A hand dispenser delivers through an FEP tube, 5 mm outside and 3 mm inside, that ends pointing straight down. The tube's open end lets slow doses dribble. A nozzle is needed there.

- Gives a jet, not drops, from 0.8 mL/s of water upward.
- Sits in the tube's end and cannot come loose at 2 bar.
- A cap slides over the tube from below. The nozzle must stay within the tube's outside diameter and reach no more than 7 mm below its end.
- Leaves little edge for a last drop to hang on.
- Touches aqueous reagents of pH 4 to 11 and ethanol; steam at 121 °C.
- 10,000 a year.

Whether water jets or drips depends on speed and bore. At 0.8 mL/s a 1.5 mm bore gives 0.45 m/s and a Weber number of about 4, where a jet starts. The tube's own 3 mm bore gives 0.11 m/s and about 0.5, which drips.

I make the nozzle of FEP, the tube's material, so that it can be welded in and nothing new touches the reagent. A 3 mm spigot, 3 mm long, fills the tube's bore. A 3.7 mm shoulder stops it at the tube's end.

Outside it tapers over 6 mm to a 2.3 mm tip. That leaves a lip only 0.4 mm wide, with little surface for a drop. Such a lip is too thin to mould well, so the piece is turned from rod in one set-up.

The part in CadQuery (millimetres):

```python
"""Nozzle."""

import cadquery as cq

TUBE_BORE = 3
NOZZLE_D, NOZZLE_TIP, NOZZLE_BORE, NOZZLE_L, NOZZLE_IN = 3.7, 2.3, 1.5, 6, 3

nozzle = (
    cq.Workplane("XZ")
    .polyline([
        (NOZZLE_BORE / 2, -NOZZLE_L),
        (NOZZLE_TIP / 2, -NOZZLE_L),
        (NOZZLE_D / 2, 0),
        (TUBE_BORE / 2, 0),
        (TUBE_BORE / 2, NOZZLE_IN),
        (NOZZLE_BORE / 2, NOZZLE_IN),
    ])
    .close()
    .revolve(360, (0, 0, 0), (0, 1, 0))
)

result = nozzle
```
